This is the standing leg of a life-size moving figure: it carries the whole body from a socket on the base. We need one a year.

Heights are from its foot. The lower socket has a 35.3 mm bore, its mouth is at 75 mm, and M6 bolts cross it at 20 and 58 mm. The upper socket has the same bore, from 956 mm up to a stop at 1,017 mm, with M5 bolts across at 975 and 1,002 mm. All bolts run sideways. Four cables of up to 5 mm rise through the leg, past the bolts.

A forward bow puts 53 N m into its whole length, and the top may then move 15 mm. With a push on the shoulder, the moment at the lower socket reaches 160 N m in any direction. It works indoors, in full view, and is clamped and handled often.

Two round sockets and an inside cable run point to plain stock tube, 35 mm outside. The wall is what I can choose. With 1 mm the top would move 22 mm in a bow; with 2 mm it moves 12 mm and leaves a 31 mm bore, 12.5 mm clear on each side of an M6 bolt for two of the cables.

The weakest section is at the upper M6 hole when the load is sideways, because the hole then sits in the most stressed wall. If the clamp above it carried nothing, 160 N m over 1,208 mm³ gives 132 MPa. 6061-T6 yields at about 240.

The tube is sawn to 1,017 mm and cross drilled, 6.6 mm for the M6 bolts and 5.5 mm for the M5. It stays bare, as the clamps would bruise paint.

The part in FreeCAD (millimetres):

```python
"""Upright tube."""

import FreeCAD as App
import Part
from FreeCAD import Vector

HIP_HEIGHT = 1200
CLEAR = {5: 5.5, 6: 6.6}
BASE_T = 10
FOOT_H = 4
BASE_TOP = FOOT_H + BASE_T
SOCKET_FLOOR = 30
SOCKET_BOLTS = (50, 88)
UPRIGHT_D, TUBE_WALL = 35, 2
HIP_WIDTH = 110
HIP_CENTRES = 84
HIP_END = HIP_CENTRES + HIP_WIDTH / 2
HIP_SOCKET_BOLTS = (15, 42)

UPRIGHT_Z = (BASE_TOP + SOCKET_FLOOR, HIP_HEIGHT - HIP_END)

# diameter, length, cross holes as (diameter, place)
d = UPRIGHT_D
length = UPRIGHT_Z[1] - UPRIGHT_Z[0]
cross = ([(CLEAR[6], z - SOCKET_FLOOR) for z in SOCKET_BOLTS]
         + [(CLEAR[5], length - z) for z in HIP_SOCKET_BOLTS])

part = Part.makeCylinder(d / 2, length)
part = part.cut(Part.makeCylinder(d / 2 - TUBE_WALL, length))
for size, z in cross:
    part = part.cut(Part.makeCylinder(size / 2, 2 * d, Vector(0, -d, z), Vector(0, 1, 0)))

result = part
Part.show(result)
```
